A small lever stands out of each control surface of a drone and takes the pushrod from its servo. It is glued into a slot 10.2 mm long, 1.2 wide and 3 deep in the surface's skin. From the slot's middle, the pushrod's hole must lie 11 mm forward and 7 mm outside the skin. The rod is 1.5 mm spring wire, hooked in by a Z-bend of 3.5 mm radius, which has to be threaded through the hole. The servo can pull or push with 25 N, and play at this joint shows as flutter or poor trim. Four are fitted to each aircraft, twenty a year. They are used outdoors in dry weather.

Play decides the hole. To thread a bend of 3.5 mm radius through a plate of thickness t, the hole must exceed the wire by about t²/(8 × 3.5). For 1 mm plate that is 0.04 mm, so a 1.6 mm hole lets the 1.5 mm wire in and leaves only 0.1 mm of play. A thicker plate would need a looser hole.

I choose 1 mm 6061-T6 sheet, laser-cut. The hole is drilled afterwards in a jig, since the fit is closer than I would trust to the laser.

The tab is 10 mm long and goes 3 mm into the slot. From it the lever leans forward to a round eye of 2.6 mm radius, which leaves 1.8 mm of metal ahead of the hole and 1.55 mm toward the lever's straight outer edge. At 25 N the wire bears on it with 25 / (1.5 × 1) = 17 MPa, and where the lever leaves the tab, 6.25 mm high, pull and bending give 25 / 6.25 + 25 × 3.4 / 6.5 = 17 MPa. Both are far below the alloy's yield. Tumbling takes off the burrs.

The model, in CadQuery:

```python
"""Horn."""

import cadquery as cq

HORN_T, HORN_TAB, HORN_ROOT, HORN_EYE, HORN_R = 1, 10, 3, (-11, -7), 2.6
ROD_HOLE = 1.6

half, (y, z) = HORN_TAB / 2, HORN_EYE

horn = (
    cq.Workplane("XY")
    .polyline(
        [
            (y, z + HORN_R),
            (-half - 1, -0.5),
            (-half, -0.5),
            (-half, HORN_ROOT),
            (half, HORN_ROOT),
            (half, -2),
            (y, z - HORN_R),
        ]
    )
    .threePointArc((y - HORN_R, z), (y, z + HORN_R))
    .close()
    .moveTo(y, z)
    .circle(ROD_HOLE / 2)
    .extrude(HORN_T)
)

result = horn
```
